In the greased, sealed box of an underwater grab, a screw moves a bronze Tr8 x 2 nut that shuts the jaws, and it must hold them without power. Along its axis, from the bearing's face on the nut's side: the bearing, of 6 mm bore, fills 0 to 9 mm; a gear wheel follows to 24 mm, fixed by a 2 mm cross pin at 21.3 mm. On the other side the 18 mm long nut works between -1 and -53.4 mm, and a plain bush of 5 mm bore stands at -58 to -63 mm. The screw is put in from the wheel's side, through the nut. The wheel turns it at about 200 rpm with up to 0.46 N m. Thrust reaches 640 N away from the wheel when a tip snags during a grip, and 700 N towards it when one snags wide open. A leak may wet it. The yearly number is 25.

Cold-drawn 316 bar yields at 450 MPa and survives a leak, so the screw is turned from it in one piece, 87 mm long.

The thread is Tr8 x 2, single start. Its lead angle is 5 degrees, so it holds the nut while friction stays above 0.09. It runs from -53.2 to -4 mm. A relief 3.2 mm long and 5.5 mm across follows, for the threading tool. At the near end of the stroke the nut overlaps it and still has 15 mm of thread.

A collar 0.8 mm long and 8 mm across meets the bearing's inner ring and takes thrust towards the wheel. Thrust the other way, the grip, goes through the cross pin and the wheel to the bearing's far side. The 6 mm journal therefore continues to 24 mm, with a 2 mm hole across it.

The tail is 4.94 mm, small enough to pass the nut and run in the bush. At the 5.5 mm root, 700 N is about 30 MPa; beside the cross hole, 640 N is about 40 MPa.

CAD program (CadQuery, mm):

```python
"""Lead screw, drawn along z with the wheel's end up. The bearing's face on the nut's side, from which the brief counts, is at z = 27."""

import cadquery as cq

END_PLAY = 0.2
RUN_FIT = 0.06
SPRING_PIN = 2
FRAME_FAR_IN = -26.4
FRAME_OUT = 36
FRAME_FAR = -35
BEARING_BORE = 6
BEARING_W = 9
LEAD_D = 8
LEAD_ROOT = 5.5
LEAD_TO = 23
LEAD_COLLAR = 26.2
LEAD_END = 51
LEAD_TAIL = 5
WHEEL_PIN = 48.3


def half_section(points):
    """The sketch of a turned piece, from (diameter, z) pairs."""
    return cq.Workplane("XZ").polyline([(d / 2, z) for d, z in points]).close()


def groove(d, root, z, width):
    """The four corners of a groove in a rising half section."""
    return [(d, z - width / 2), (root, z - width / 2), (root, z + width / 2), (d, z + width / 2)]


BEARING_X, LEAD_FROM = FRAME_OUT - BEARING_W, FRAME_FAR_IN + END_PLAY
LEAD_OUTSIDE = [
    (LEAD_TAIL - RUN_FIT - 1, FRAME_FAR - 1),
    (LEAD_TAIL - RUN_FIT, FRAME_FAR - 0.5),
    (LEAD_TAIL - RUN_FIT, LEAD_FROM),
    (LEAD_ROOT, LEAD_FROM),
    (LEAD_D, LEAD_FROM + (LEAD_D - LEAD_ROOT) / 2),
    *groove(LEAD_D, LEAD_ROOT, (LEAD_TO + LEAD_COLLAR) / 2, LEAD_COLLAR - LEAD_TO),
    (LEAD_D, BEARING_X),
    (BEARING_BORE, BEARING_X),
    (BEARING_BORE, LEAD_END - 0.5),
    (BEARING_BORE - 1, LEAD_END),
]

screw = half_section([(0, FRAME_FAR - 1), *LEAD_OUTSIDE, (0, LEAD_END)]).revolve(360, (0, 0, 0), (0, 1, 0))
pin_hole = (
    cq.Workplane("YZ", origin=(0, 0, WHEEL_PIN))
    .circle(SPRING_PIN / 2)
    .extrude(BEARING_BORE, both=True)
)

result = screw.cut(pin_hole)
```
